- Sits in the steering hinge of a loader, between the end of a bearing housing and the bolted ring that holds the bearing in.
- Bearing: outer ring 215 mm across and 123 mm long. The housing round it is 121.1 mm long and 320 mm across.
- The bolted ring is 310 mm across. Eight M16 bolts on a 268 mm circle, the first at 22.5°, pass through ring and housing.
- The bolted ring must press on the bearing, and the joint must bear all round.
- Mud and water reach the outer edge.
- 120 a year.

The bearing stands 123 - 121.1 = 1.9 mm out of its housing. Without a spacer the bolted ring would rest on the bearing alone and dish as the bolts are tightened. A flat shim of 1.9 mm fills the step.

With the housing left at 121.1 mm, ring, bearing and housing would only just meet: 123 - 121.1 - 1.9 = 0 leaves no pinch, and a sheet slightly thick or a bearing slightly short would leave the bearing loose. So the housing's designer is asked to have the housing faced to fit: measure bearing and shim first, and face the housing to the bearing's length less the shim's thickness less 0.05 mm, which is 121.05 mm at nominal sizes. The bolts then close the last 0.05 mm, and the ring presses on the bearing and still bears on the shim. The shim itself stays at 1.9 mm, as the sheet comes.

It is laser cut from 304 sheet. Rust would eat a thin plain steel shim from its edge and loosen the joint, and paint on its faces would spoil the thickness.

The bore is 217 mm, which leaves 1 mm all round the bearing. The outside is 308 mm, just inside the bolted ring, so no edge sticks out. Eight 17.5 mm holes pass the M16 bolts and keep the shim centred.

The part in FreeCAD (millimetres):

```python
"""Retainer shim."""

import math

import FreeCAD as App
import Part
from FreeCAD import Vector


def circle_of(count, diameter, start=0):
    points = []
    for k in range(count):
        a = math.radians(start + 360 * k / count)
        points.append((diameter / 2 * math.cos(a), diameter / 2 * math.sin(a)))
    return points


T2 = 1.9
CLEAR = {3: 3.4, 4: 4.5, 12: 13.5, 14: 15, 16: 17.5, 20: 22, 24: 26}
HINGE_BEARING_D = 215
RETAINER_D = 310
RETAINER_BOLTS = circle_of(8, 268, 22.5)

thickness = T2
shape = Part.makeCylinder(RETAINER_D / 2 - 1, thickness)
holes = [(HINGE_BEARING_D + 2, [(0, 0)]), (CLEAR[16], RETAINER_BOLTS)]

for diameter, places in holes:
    for x, y in places:
        shape = shape.cut(Part.makeCylinder(diameter / 2, thickness, Vector(x, y, 0)))

result = shape
Part.show(result)
```
